Between neighbouring drums of a small counter we need a carry gear: the drum above pushes it a quarter turn once a revolution, and it moves the drum below by 24°. In between it must lock. Two per pipette, so 100,000 a year.

It turns on a Ø1.6 steel axle, 11.97 from the drums' axis. Both drums are acetal. From the gear's lower face, z 0: the lower drum has thirty teeth, module 0.63, profile shift -0.2, tip radius 9.9, up to z 1.1. The upper drum has two carry teeth from z 1.5, and from z 2.8 to 4.3 a locking rim of R9.7 with a 12° gap between those teeth. Above z 4.3 the drum is R10.2. Two of these gears stand end on end in a 15.2 mm slot, spaced about 7.5, and damp air must not jam them.

Centre distance and module leave eight teeth: 2 × 11.97 / 0.63 - 30. A quarter turn is then two teeth, which is 24° on the lower drum. So small a gear would have weak roots, so I shift the profile by +0.2, matching the drum's -0.2.

Locking comes from two tooth lengths. Four short teeth, 2.35 high, pass under the rim. Four long ones between them, 3.85 high, ride against it until the gap comes round. If the gear floats up by the slot's full 0.3, both kinds still clear what is above them by 0.15.

A hub of Ø3.2 to 3.0 carries on to 7.45, so two gears space each other and leave 0.3 for end play and swelling. It clears the drum above by 0.23. The bore is 1.7. Nylon avoids running acetal on acetal, and the plain two-plate moulding is gated on the lower face, off the flanks.

The model, in build123d:

```python
"""Pinion."""

from math import acos, cos, pi, radians, sin, tan
from build123d import *

PLAY = 0.15
CLOSE = 0.05
MODULE = 0.63
PINION_TEETH = 8
SHIFT = 0.2
BACKLASH = 0.05
PINION_R = MODULE * (PINION_TEETH / 2 + 1)
LEVEL, STAGE, END_PLAY = 1.5, 7.5, 0.2  # a row of teeth, ring to ring
PINION_PLAY = 0.3  # end play of both pinions together, with room for their nylon to swell
AXLE_D = 1.6
PINION_H = STAGE - CLOSE
UP = (Align.CENTER, Align.CENTER, Align.MIN)


def teeth(count, shift, tip_r, angles):
    """Root circle of an involute gear with a tooth at each of the angles."""
    pitch_r, pressure = MODULE * count / 2, radians(20)
    base_r, root_r = pitch_r * cos(pressure), pitch_r + (shift - 1.3) * MODULE

    def flank(r):
        roll = acos(min(base_r / r, 1))
        half = (pi / 2 + 2 * shift * tan(pressure) - BACKLASH / MODULE) / count + tan(pressure) - pressure - tan(roll) + roll
        return r * cos(half), r * sin(half)

    foot, base, middle, tip = (flank(r) for r in (root_r - 0.3, base_r, (base_r + tip_r) / 2, tip_r))
    with BuildSketch() as tooth:
        with BuildLine():
            Polyline((foot[0], 0), foot, base)
            ThreePointArc(base, middle, tip)
            RadiusArc(tip, (tip_r, 0), tip_r)
            mirror(about=Plane.XZ)
        make_face()
    with BuildSketch() as gear:
        Circle(root_r)
        with Locations(*(Rot(Z=angle) for angle in angles)):
            add(tooth.sketch)
    return gear.sketch


step = 360 // PINION_TEETH
with BuildPart() as pinion:
    for first, levels in ((0, 2), (step, 3)):  # short teeth pass under the locking rim, long ones ride on it
        extrude(teeth(PINION_TEETH, SHIFT, PINION_R, range(first, 360, 2 * step)), levels * LEVEL - END_PLAY - PINION_PLAY - PLAY)
    Cone(1.6, 1.5, PINION_H, align=UP)
    Cylinder(AXLE_D / 2 + CLOSE, PINION_H, align=UP, mode=Mode.SUBTRACT)

result = pinion.part
```
